- Drives the strain wave gear of a robot's wrist from a belt pulley: 4,000 rpm, up to 1.2 N m, reversing.
- Datum: inner face of the front bearing, z = 0, positive toward the pulley.
- Front bearing 10 × 19 × 5, z = 0 to 5.
- Seal 10 × 14 × 3, z = 5.5 to 8.5; grease inside.
- Pulley: 8 mm bore from z = 9 to 17.5, keyway for a 3 mm key. The belt pulls sideways with about 150 N at z = 11.5.
- Wave generator: 10 mm bore, z = −12 to 0, keyway for a 3 mm key; it must not slide toward the tail.
- Tail bearing 5 × 10 × 4, z = −23.7 to −27.7; it needs a little end play.
- Between z = −21 and −25.5 the shaft passes a 10 mm hole that turns at another speed. Six screw heads turn with it, from z = −16 to −21, and leave 10.5 mm between them.
- One per arm, 200 a year.

Five neighbours on one axis suggest a stepped shaft that grows toward a collar and is loaded from both ends. It is 45 mm long.

- **Collar:** 13 mm across, z = −15 to −12. The wave generator stops against it, and the screw heads pass 1 mm behind it.
- **Seat:** 10 mm, from the collar to z = 9. Wave generator, bearing and seal share one ground diameter. The seal's land is hardened, since the lip would wear a groove in soft steel.
- **Stub:** 8 mm for the pulley, which stops against the step.
- **Neck and tail:** 6.6 mm, to clear the screw heads and the 10 mm hole, then a 5 mm journal. Its step at z = −23.5 leaves the bearing 0.2 mm of end play.

Both keyways are 6 mm long and 1.8 mm deep. The stub is weakest there: taken as a 6.2 mm round it sees 16 × 1,200 / (π × 6.2³) = 26 MPa in torsion. C45 carries that easily and can be hardened locally. The shaft is turned, milled for the keys, then ground.

CAD program (FreeCAD, mm):

```python
"""J5 input shaft."""

import FreeCAD as App
import Part
from FreeCAD import Vector

PRESS = 0.02
SLIDE = 0.015
KEYS = {15: (5, 2, 2.3), 14: (5, 2, 2.3), 10: (3, 1.2, 1.4), 8: (3, 1.2, 1.4)}  # by shaft: width, how far the key stands out, depth of the hub's keyway; DIN 6885, but 8 mm shafts take the small servos' 3 mm key
KEY_LENGTH = {5: 10, 3: 6}


class CUP_17:
    thick = 6.5
    reach = 20
    cam = (6.5, 18, 12)


SHIM = 0.2  # a friction shim (0.5 against 0.15 bare) lets the cups' small bolt circles hold three times their peak torque


class HTD_3M:
    face = 10
    flange = 1


class PULLEY_36:
    belt = HTD_3M
    bore = 8
    recess = 21  # for the boss of a gear's seal


class J5_GEAR:
    cup = CUP_17
    thick = 7
    front = (10, 19, 5)
    tail = (5, 10, 4)
    pulley = PULLEY_36


COVER_LIP = 1
TAIL_OUT = 2
END_PLAY = 0.2
RUNNING = 0.5
SEAL_BOSS = 2.5  # round the input seal: its wall, and how far it reaches into the pulley


def spline_back(g):
    """Along a gear, z = 0 is its housing's seat on the cheek, and the hub lies toward +z. This is where the circular spline ends."""
    return -g.thick - g.cup.thick


def cup_floor(g):
    return g.cup.reach - g.thick + SHIM


def spun(profile):
    """The solid of a half section (r, z) about z."""
    points = [Vector(r, 0, z) for r, z in profile]
    face = Part.Face(Part.makePolygon(points + points[:1]))
    return face.revolve(Vector(0, 0, 0), Vector(0, 0, 1), 360)


def broken(profile, size):
    """An anticlockwise half section with its outer corners chamfered."""
    out = []
    for before, here, after in zip(profile[-1:] + profile, profile, profile[1:] + profile[:1]):
        corner = Vector(here[0], here[1], 0)
        a = corner - Vector(before[0], before[1], 0)
        b = Vector(after[0], after[1], 0) - corner
        cut = min(size, a.Length / 3, b.Length / 3)
        a.normalize()
        b.normalize()
        if here[0] > 0 and a.cross(b).z > 0.99:
            out += [(p.x, p.y) for p in (corner - a * cut, corner + b * cut)]
        else:
            out.append(here)
    return out


def hub_length(p):
    return p.belt.flange + p.belt.face - SEAL_BOSS * bool(p.recess)


def pulley_step(g):
    """The shoulder of an input shaft, where the land of its seal ends."""
    return g.front[2] + COVER_LIP + SEAL_BOSS + RUNNING


def shaft_profile(g, stock=0):
    """z = 0 is the inner face of the front bearing, and the pulley lies toward +z. That bearing, the wave generator and the seal share a k6 seat, against the collar. stock: for grinding."""
    collar, neck, rim = -g.cup.cam[2], g.tail[0] / 2 + 0.8, g.front[0] / 2 + 1.5
    journal, seat, stub = (d / 2 + stock for d in (g.tail[0] - SLIDE / 3, g.front[0] + PRESS / 2, g.pulley.bore - 0.01))
    step, tail = pulley_step(g), spline_back(g) + COVER_LIP - cup_floor(g) + TAIL_OUT + END_PLAY
    top, end = step + hub_length(g.pulley), tail - g.tail[2]
    return broken([(0, end), (journal, end), (journal, tail), (neck, tail), (neck, collar - 3), (rim, collar - 3), (rim, collar), (seat, collar), (seat, step), (stub, step), (stub, top), (0, top)], 0.3)


def key_seats(g):
    """The floor of the keyway under the wave generator and of that under the pulley: its x, and the z of its middle."""
    width, proud, _ = KEYS[g.pulley.bore]
    return [(g.front[0] / 2 + proud - width, -g.cup.cam[2] / 2), (g.pulley.bore / 2 + proud - width, pulley_step(g) + hub_length(g.pulley) / 2)]


def keyway(x, z, length, width):
    """A round-ended slot along z, cut outward from its floor at x."""
    r = width / 2
    low, high = z - length / 2 + r, z + length / 2 - r
    outline = Part.Wire([
        Part.LineSegment(Vector(x, r, low), Vector(x, r, high)).toShape(),
        Part.Arc(Vector(x, r, high), Vector(x, 0, high + r), Vector(x, -r, high)).toShape(),
        Part.LineSegment(Vector(x, -r, high), Vector(x, -r, low)).toShape(),
        Part.Arc(Vector(x, -r, low), Vector(x, 0, low - r), Vector(x, r, low)).toShape(),
    ])
    return Part.Face(outline).extrude(Vector(width, 0, 0))


g = J5_GEAR

width = KEYS[g.pulley.bore][0]
part = spun(shaft_profile(g))
for x, z in key_seats(g):
    part = part.cut(keyway(x, z, KEY_LENGTH[width], width))

result = part
Part.show(result)
```
